Design the basket that holds the dirt in a pool robot: at least 4 litres, with a fine mesh sleeve lining it. Measure x from the rear axle, y from the middle and z from the floor, in mm.

It lowers by hand through a well centred at x 190.5, 146.8 long and 247.8 wide, whose collar ends at z 214.9 and should be covered all round. A notch 10 wide at y -107 extends the well back to x 109; use it so that the basket goes in one way only. It stands on ribs at z 42. Water enters from below through a 26 x 200 opening at x 234. A rubber flap goes over the inlet, on three 2.9 screws at x 213, y 0 and ±75. The top's two spring catches, 24 wide, need holds under z 196 in the middle of both sides.

A clogged mesh bears 4.5 kPa outward. 20,000 a year.

The basket is a PP box, 135 x 236 mm at the top, with 1° of draft and 2.5 mm walls. It holds about 4.9 litres. PP is light and dirt rinses off it.

Windows 31 mm wide open the sides and floor, some 950 cm² in all. The bars between them are only 4.5 mm wide. Alone they would see about 125 MPa from a clogged mesh. Ribs on their outsides, 5.5 mm high, bring that to 21 MPa with free ends. Full ribs held fast at both ends would see 14, but these are too slight at the foot to be held there, so reckon with 21. The ribs run out toward the foot, so they don't catch on the way in.

A rim 8.5 mm wide covers the well's collar with 0.1 mm of gap as drawn, so that the floor takes the weight. PP's shrinkage varies by some 0.3 mm over this height, though, so in some baskets the rim will bear first; it is strong enough for that. A thin fin at the right rear corner passes only the notch.

The inlet rises 11.5 mm above the floor inside, as a chimney. Its flap seats on top, above dirt lying on the floor. A window in each side holds a catch.

The part in FreeCAD (millimetres):

```python
"""Canister."""

import math
import FreeCAD as App
import Part
from FreeCAD import Vector

WALL = 3
SKIN = 2.5
DRAFT = 1
LEAST_DRAFT = 0.6
PILOT = {2.9: 2.3, 3.5: 2.8, 4.2: 3.3}  # cored holes for thread-forming screws
MOUTH_X = 234
THROAT_L = 26
THROAT_W = 200
SEAT_Z = 42
CAN_X = 190.5
CAN_L = 135
CAN_W = 236
CAN_TOP = 218
CAN_R = 12
CAN_RIM = 8.5
CHIMNEY_H = 14
INLET_SCREWS = (-75, 0, 75)
INLET_SCREW_X = 213
WINDOW_ROWS, WINDOW_W, WINDOW_PITCH, LONG_WINDOWS, SHORT_WINDOWS, FLOOR_WINDOWS = ((49, 126), (130, 205)), 31, 35.5, 6, 3, (149, 187)
CAN_RIB, CAN_RIB_T, CAN_RAMP, KEY_Y, KEY_DEPTH, KEY_NOTCH = 5.5, 2.2, 40, -107, 13, 10
CATCH_W = 24
CATCH_WINDOW = (183, 196)


def tan(a):
    return math.tan(math.radians(a))


SIDE = App.Placement(Vector(0, 0, 0), App.Rotation(Vector(1, 0, 0), 90))  # SIDE faces the robot's right
FRONT = App.Placement(Vector(0, 0, 0), App.Rotation(Vector(1, 1, 1), 120))


def oblong(length, width, radius=0, at=(0, 0), z=0):
    """A closed wire at height z: a rectangle, with round corners if it has a radius."""
    x, y = length / 2 - radius, width / 2 - radius
    centres = [Vector(at[0] + i * x, at[1] + j * y, z) for i, j in ((-1, -1), (1, -1), (1, 1), (-1, 1))]
    if not radius:
        return Part.makePolygon(centres + centres[:1])
    arcs = [Part.makeCircle(radius, c, Vector(0, 0, 1), a, a + 90) for c, a in zip(centres, (180, 270, 0, 90))]
    outward = [Vector(0, -radius, 0), Vector(radius, 0, 0), Vector(0, radius, 0), Vector(-radius, 0, 0)]
    edges = []
    for k in range(4):
        edges += [arcs[k], Part.makeLine(centres[k] + outward[k], centres[(k + 1) % 4] + outward[k])]
    return Part.Wire(edges)


def prism(plan, start, end, plane=None, draft=0):
    """An extrusion of an oblong (length, width, radius, middle) from one height to another, which narrows by its draft on the way."""
    length, width, radius, at = plan
    if draft:
        narrow = abs(end - start) * tan(draft)
        far = oblong(length - 2 * narrow, width - 2 * narrow, radius - narrow if radius else 0, at, end)
        solid = Part.makeLoft([oblong(*plan, start), far], True, True)
    else:
        solid = Part.Face(oblong(*plan, min(start, end))).extrude(Vector(0, 0, abs(end - start)))
    return solid.transformed(plane.toMatrix()) if plane else solid


def post(d, start, end, at, draft):
    """A round boss or hole, d across at its start."""
    length = abs(end - start)
    return Part.makeCone(d / 2, d / 2 - length * tan(draft), length, Vector(at[0], at[1], start), Vector(0, 0, math.copysign(1, end - start)))


def pilot(size, mouth, floor, at):
    """The cored hole for a thread-forming screw, with its lead-in."""
    return post(PILOT[size] + 0.1, mouth, floor, at, LEAST_DRAFT).fuse(post(PILOT[size] + 1, mouth, mouth + math.copysign(0.6, floor - mouth), at, 45))


def spaced(count, pitch):
    return [(k - (count - 1) / 2) * pitch for k in range(count)]


def can_plan(grow):
    return CAN_L + 2 * grow, CAN_W + 2 * grow, CAN_R + grow, (CAN_X, 0)


def can_form(wall=0.0):
    return prism(can_plan(-wall), CAN_TOP, SEAT_Z + wall, draft=DRAFT)


def key_plan(grow):
    """Round the canister's key, which passes only the notch at the well's right rear corner."""
    return 2 * (KEY_DEPTH + grow), KEY_NOTCH + 2 * (grow - 0.8), 1.5 + grow, (CAN_X - CAN_L / 2, KEY_Y)


def can_faces():
    """The front and the right side: plane, distance, and the middles of the columns of windows."""
    return (FRONT, CAN_X + CAN_L / 2, spaced(LONG_WINDOWS, WINDOW_PITCH)), (SIDE, CAN_W / 2, [CAN_X + x for x in spaced(SHORT_WINDOWS, WINDOW_PITCH)])


def can_windows():
    """The cores for the mesh windows of the front and the right side, and for the side's push button."""
    cores = [prism((CATCH_W + 2, CATCH_WINDOW[1] - CATCH_WINDOW[0], 1, (CAN_X, sum(CATCH_WINDOW) / 2)), CAN_W / 2 - 4, CAN_W / 2 + 1, SIDE)]
    for plane, face, columns in can_faces():
        for middle in columns:
            for low, high in WINDOW_ROWS:
                high = min(high, CATCH_WINDOW[0] - 6) if middle == CAN_X else high
                cores.append(prism((WINDOW_W, high - low, 3, (middle, (low + high) / 2)), face - 7, face + 1, plane, -DRAFT))
    return cores


def can_ribs():
    """On the bars between the windows; they bear 4.5 kPa across a clogged mesh with 21 MPa, and run out toward the foot."""
    narrow = lambda z: (CAN_TOP - z) * tan(DRAFT)
    sections = (0.3 - narrow(SEAT_Z), SEAT_Z), (CAN_RIB - narrow(SEAT_Z + CAN_RAMP), SEAT_Z + CAN_RAMP), (CAN_RIB, CAN_TOP - 1)
    envelope = Part.makeLoft([oblong(*can_plan(grow), z) for grow, z in sections], True, True)
    return [prism((CAN_RIB_T, 400, 0, (middle + WINDOW_PITCH / 2, 100)), face + CAN_RIB + 1, face - 5, plane, -LEAST_DRAFT).common(envelope) for plane, face, columns in can_faces() for middle in columns[:-1]]


def all_round(shapes):
    """What the front and the right side have, on the back and the left side too."""
    return [*shapes, *[shape.rotated(Vector(CAN_X, 0, 0), Vector(0, 0, 1), 180) for shape in shapes]]


def chimney(wall=0.0):
    return prism((THROAT_L + 2 * wall, THROAT_W + 2 * wall, 5 + wall, (MOUTH_X, 0)), SEAT_Z, SEAT_Z + CHIMNEY_H, draft=DRAFT)


def make_canister():
    rear, key_foot = CAN_X - CAN_L / 2, SEAT_Z + CAN_RAMP + 5
    rims = [prism(plan, CAN_TOP, CAN_TOP - WALL) for plan in (can_plan(CAN_RIM), key_plan(CAN_RIM - CAN_RIB))]
    key = prism((CAN_RIB_T, CAN_TOP - 1 - key_foot, 0, (KEY_Y, (CAN_TOP - 1 + key_foot) / 2)), rear - KEY_DEPTH, rear + 4, FRONT, -LEAST_DRAFT)
    can = can_form().multiFuse([*rims, *all_round(can_ribs()), key]).removeSplitter()
    can = can.cut(can_form(SKIN))
    posts = [post(6.2, SEAT_Z + CHIMNEY_H, SEAT_Z + 1, (INLET_SCREW_X, y), -DRAFT) for y in INLET_SCREWS]
    can = can.multiFuse([chimney(2.2), *posts]).removeSplitter()
    can = can.cut([chimney(), *all_round(can_windows())])
    can = can.cut([prism((34, WINDOW_W, 3, (x, y)), SEAT_Z, SEAT_Z + SKIN) for x in FLOOR_WINDOWS for y in spaced(LONG_WINDOWS, WINDOW_PITCH)])
    can = can.cut([pilot(2.9, SEAT_Z + CHIMNEY_H, SEAT_Z + SKIN, (INLET_SCREW_X, y)) for y in INLET_SCREWS])
    return can.removeSplitter()


result = make_canister()
Part.show(result)
```
